A light tabletop telescope stands on three thin legs, and each needs an end that grips furniture without marking it.

- The leg is a sawn aluminium tube, 10 mm outside and 8 mm inside, with an open end.
- In use the leg leans 30° from upright, in any direction round its own axis, since the foot may be fitted at any turn.
- Each foot carries up to 20 N downward.
- The sawn end must be covered and must not cut through.
- It has to stay on when children handle and fold the stand, and go on by hand in assembly.
- Quantity: 150,000 a year, for indoor use.

Grip, a soft contact and a hold on the tube can all come from one elastomer moulding, so I use TPE of about 85 Shore A. The bore is 9.2 mm for a 10 mm leg. It stretches about 9% and grips without glue over a depth of 12 mm; a small chamfer starts it on the tube.

The foot is round, so its turn on the leg does not matter. A 4 mm radius at the bottom edge gives the leaning leg a rounded contact instead of a sharp corner. The sole is 3 mm thick under the sawn end, which leaves about 2 mm between the tube's edge and the table when the leg leans.

Outside, it tapers from 13.4 mm to 11.8 mm at the top. The mould parts at the widest place, and the plain bore lets the soft part strip off its core pin.

The part in FreeCAD (millimetres):

```python
"""Foot."""

import math

import FreeCAD as App
import Part
from FreeCAD import Vector

FOOT_L, FOOT_TOP_D, FOOT_D, FOOT_R = 15, 11.8, 13.4, 4
FOOT_SOLE, FOOT_BORE = 3, 9.2  # 85 Shore A, stretched 9% over the leg
CHAMFER = 0.5

arc = Part.Arc(
    Vector(FOOT_D / 2 - FOOT_R, 0, 0),
    Vector(FOOT_D / 2 - FOOT_R + FOOT_R * math.sqrt(0.5), 0, FOOT_R - FOOT_R * math.sqrt(0.5)),
    Vector(FOOT_D / 2, 0, FOOT_R),
).toShape()
outline = Part.makePolygon([
    Vector(FOOT_D / 2, 0, FOOT_R),
    Vector(FOOT_TOP_D / 2, 0, FOOT_L),
    Vector(FOOT_BORE / 2 + CHAMFER, 0, FOOT_L),
    Vector(FOOT_BORE / 2, 0, FOOT_L - CHAMFER),
    Vector(FOOT_BORE / 2, 0, FOOT_SOLE),
    Vector(0, 0, FOOT_SOLE),
    Vector(0, 0, 0),
    Vector(FOOT_D / 2 - FOOT_R, 0, 0),
])
profile = Part.Face(Part.Wire([arc] + outline.Edges))
foot = profile.revolve(Vector(0, 0, 0), Vector(0, 0, 1), 360)

result = foot
Part.show(result)
```
